The flat control deck of a robot vacuum has six push switches under 12 mm holes, and needs a wipeable, printed face through which a finger can work them at about 3 N. Take x left and y rearward, with the deck's round front centred on x 0, y 136 and flat out to a radius of 145 mm; a lid begins at y 115. The holes lie at (-72, 55), four more 14 mm from it along both axes, and (-96, 86). A display glass, 73.8 x 31.8 mm, stands 0.15 mm above the deck at (0, 46), a stop button passes a 22.3 mm hole at (70, 51), and a raised indicator strip 19 mm wide comes in from the front as far as y 12. Supply is 1,000 a year.

A film that bends over a 12 mm hole does the work of six separate key caps and leaves no gap for dust. I take PET, 0.15 mm thick: it yields to a fingertip, takes print and cleaning fluid, and brings the surface nearly level with the display glass. Adhesive 0.05 mm thick holds it to the deck, and lifts it that much above the glass.

A steel-rule die cuts the whole outline in one stroke. The front is an arc of 143 mm radius, 2 mm inside the flat, so that the edge never climbs the rounding and lifts. The rear edge stops at y 111, 4 mm before the lid, and its corners are rounded to 4 mm against peeling.

The display window is 74.8 x 32.8 mm, 0.5 mm clear of the glass on each side. A steel-rule die holds only about 0.25 mm, so with 0.1 mm on each side the film could ride up on the glass. The slot for the indicator strip is 21 mm wide, about 1 mm clear. The stop button's hole is 23 mm, 0.5 mm clear of the button's 22 mm thread on each side. The deck's own 22.3 mm would leave only 0.15 mm, so with the same die the film could catch on the thread and crease. The button's 43 mm collar still covers the hole and clamps the film there. The keys need no holes.

CAD program (build123d, mm):

```python
"""Key overlay."""

from functools import cache
from build123d import *

NOSE_Y = 136
TOP_Z = 499
LID_Y = (115, 130)  # the lid's front seam, at the top and at its foot
LENS_W = 19
LENS_Y = 12
DISPLAY, DISPLAY_Y = (74, 32), 46
STOP_AT = (70, 51)
STOP_HOLE = 22.3
OVERLAY_T = 0.15  # a key clicks at 3 N


@cache
def make_overlay():
    """The key film on the control deck."""
    with BuildPart() as film:
        with BuildSketch(Plane.XY.offset(TOP_Z)) as outline:
            with Locations((0, NOSE_Y)):
                Circle(143)
            with Locations((0, LID_Y[0] - 4)):
                Rectangle(300, 200, align=(Align.CENTER, Align.MIN), mode=Mode.SUBTRACT)
            fillet(outline.vertices(), 4)
            with Locations((0, LENS_Y + 1)):
                Rectangle(LENS_W + 2, 30, align=(Align.CENTER, Align.MAX), mode=Mode.SUBTRACT)
            with Locations((0, DISPLAY_Y)):
                Rectangle(DISPLAY[0] + 0.8, DISPLAY[1] + 0.8, mode=Mode.SUBTRACT)  # 0.5 clear of the glass on each side, as the die holds 0.25
            with Locations(STOP_AT):
                Circle(STOP_HOLE / 2 + 0.35, mode=Mode.SUBTRACT)  # wider than the deck's hole, 0.5 clear of the button's thread
        extrude(amount=OVERLAY_T)
    return film.part


result = make_overlay()
```
